- One of four parallel rails of a welded box frame that bridges a crop row; a leg housing slides along them on rollers.
- Datum: the rail's left end, at mid-height. Overall length 1,412 mm. All four are to be interchangeable.
- Supports: a bulkhead up to 533 mm, and an end plate at 1,412 mm.
- A roller presses on the wall that faces the opposite rail with up to 9.4 kN, anywhere between those supports.
- Outer wall: M12 locking bolts at 57 mm steps from 653 to 1,394 mm; a corner pad with a 13 mm hole at 24 mm; a bracket on two M6 rivet nuts at 666 mm, 18 mm above and below the middle.
- Top wall of one rail: two M4 rivet nuts, at 146 and 190 mm.
- Outdoors; 40 a year.

Rollers need a flat, straight track, and brackets need flat sides, so the rail is square tube: S235, 70 x 70 x 3.

Treat the 0.88 m between supports as a simple beam with the roller at its middle. The moment is 9.4 × 0.88 / 4 = 2.1 kN m. With a section modulus of 16.4 cm³, rounded corners included, that gives 126 MPa, about half of yield. A thicker wall would only add mass.

The fourteen locking holes are 13 mm and sit at mid-height in the outer wall, where upright bending stresses the steel least. The running wall stays whole between the two supports, where the rollers press. The pad's hole is the same size, so one drill does all fifteen. Rivet nuts take 9 mm holes for M6 and 6 mm for M4, because a 3 mm wall is too thin to tap well.

Every rail gets every hole. That costs two or four spare holes on each, but one drilling set-up serves all, and no rail can be welded into the wrong place.

The model, in OpenSCAD:

```openscad
// Cross rail, stood on its left end: z runs along it, +X is the outer wall, +Y the wall with the M4 rivet nuts' holes.
//
// The constants whose names end in _X count along the rail, from a point 738 mm from that end.

$fn = 96;
eps = 0.01;

// outside diameters
RIVET_NUT_M4 = 6;
RIVET_NUT_M6 = 9;
POST = 70;
POST_WALL = 3;
FRAME_X = [-738, 674];
LOCK_HOLE = 13;
LOCK_X = [-85 : 57 : 656];
PAD_X = FRAME_X[0] + 24;
STAND_X = -570;
STAND_SCREWS = [-22, 22];
BIN_X = -72;  // the middle of the bracket on M6 rivet nuts
UPRIGHT_SCREWS = [-18, 18];

module rounded(w, h, radius) {
    offset(r = radius)
        square([w - 2 * radius, h - 2 * radius], center = true);
}

// Hollow section along z
module box_tube(w, h, wall, length) {
    linear_extrude(height = length)
        difference() {
            rounded(w, h, 2 * wall);
            rounded(w - 2 * wall, h - 2 * wall, wall);
        }
}

// Cutter through a wall that spans z = -POST_WALL to 0
module wall_hole(d) {
    translate([0, 0, -POST_WALL - eps])
        cylinder(d = d, h = POST_WALL + 2 * eps);
}

module outer_hole(x, y, d) {
    translate([POST / 2, y, x - FRAME_X[0]])
        rotate([0, 90, 0])
            wall_hole(d);
}

module side_hole(x, d) {
    translate([0, POST / 2, x - FRAME_X[0]])
        rotate([-90, 0, 0])
            wall_hole(d);
}

difference() {
    box_tube(POST, POST, POST_WALL, FRAME_X[1] - FRAME_X[0]);

    for (x = LOCK_X)
        outer_hole(x, 0, LOCK_HOLE);
    outer_hole(PAD_X, 0, LOCK_HOLE);

    for (y = UPRIGHT_SCREWS)
        outer_hole(BIN_X, y, RIVET_NUT_M6);

    for (x = STAND_SCREWS)
        side_hole(STAND_X + x, RIVET_NUT_M4);
}
```
